- Carries 7 kg of 90 mm dishes or flasks in a warm, humid culture chamber. Air must rise through it.
- Lengths count from the chamber's mouth, widths from its centreline.
- The side walls' faces stand 238.5 mm either side. Level ribs on them, 51 mm apart, are 9 mm proud and 39.5 mm high at the root, with flanks sloping 30° from level. They run from 35 to 465 mm, with corners rounded by 12 mm.
- The shelf lies on one pair of ribs; the pair above must stop it tipping.
- It stops at the back against a duct, at 473 mm.
- Staff draw it 225 mm with its full load, or right out through an opening 486 mm wide, without tools.
- It is wiped with 70 % ethanol and sterilised in place at 180 °C.
- Needed: 8,000 a year.

A loaded shelf must slide, stay level half drawn and let air through, with no separate runners to clean. One sheet of 1 mm 304 stainless does this, punched, bent and electropolished.

The shelf is 475 mm wide and 450 mm deep. Its two lower side bends lie on the ribs' sloping flanks, which centre it with 1 mm of play a side. The side edges stand 12 mm high and end 1.5 mm below the next ribs. Drawn 225 mm, the load is centred 12 mm in front of the ribs and 24 mm in front of their straight flanks, so the back edges press up with only 70 × 24 / 200 = 8 N.

Flanges 12 mm high at front and back carry the load across. Each takes half: 35 × 470 / 8 = 2,060 N mm, or 86 MPa on a 1 × 12 mm strip, well below yield. The back one points up and keeps dishes on the shelf. The front one points down, so dishes slide off freely.

Air rises through 576 holes of 7 mm in a staggered pattern, which stops short of the flanges and leaves them whole.

The part in CadQuery (millimetres):

```python
"""Shelf.

The origin is the middle of the sheet's underside, 248 mm behind the chamber's mouth
when the shelf is pushed home. +Y points to the back, +Z up.
"""

import cadquery as cq

SHEET = 1
SHELF_W = 475
SHELF_D = 450
SHELF_H = 12
SHELF_HOLE, SHELF_PITCH, SHELF_GRID = 7, 24, (18, 16)

x, y = SHELF_W / 2, SHELF_D / 2

# Bottom with the two side flanges
sides = (
    cq.Workplane("XZ")
    .polyline([
        (-x, SHELF_H), (-x, 0), (x, 0), (x, SHELF_H),
        (x - SHEET, SHELF_H), (x - SHEET, SHEET), (SHEET - x, SHEET), (SHEET - x, SHELF_H),
    ])
    .close()
    .extrude(y - 2.5, both=True)
)
sides = sides.edges("|Y").edges(">>Z[1]").fillet(SHEET)
sides = sides.edges("|Y").edges("<Z").fillet(2 * SHEET)

# Flange turned up at +Y
back = (
    cq.Workplane("YZ")
    .polyline([(0, 0), (y, 0), (y, SHELF_H), (y - SHEET, SHELF_H), (y - SHEET, SHEET), (0, SHEET)])
    .close()
    .extrude(x - 2.5, both=True)
)
back = back.edges("|X").edges(">>Z[1]").edges(">Y").fillet(SHEET)
back = back.edges("|X").edges("<Z").edges(">Y").fillet(2 * SHEET)

# Flange turned down at -Y
front = (
    cq.Workplane("YZ")
    .polyline([
        (SHEET - y, SHEET - SHELF_H), (SHEET - y, 0), (0, 0),
        (0, SHEET), (-y, SHEET), (-y, SHEET - SHELF_H),
    ])
    .close()
    .extrude(x - 12, both=True)
)
front = front.edges("|X").edges(">>Z[1]").edges("<Y").fillet(SHEET)
front = front.edges("|X").edges(">Z").edges("<Y").fillet(2 * SHEET)

shelf = sides.union(back).union(front)

# Two staggered grids of holes
for s in (-1, 1):
    holes = (
        cq.Workplane("XY")
        .center(s * SHELF_PITCH / 4, s * SHELF_PITCH / 4)
        .rarray(SHELF_PITCH, SHELF_PITCH, *SHELF_GRID)
        .circle(SHELF_HOLE / 2)
        .extrude(2 * SHEET, both=True)
    )
    shelf = shelf.cut(holes)

result = shelf
```
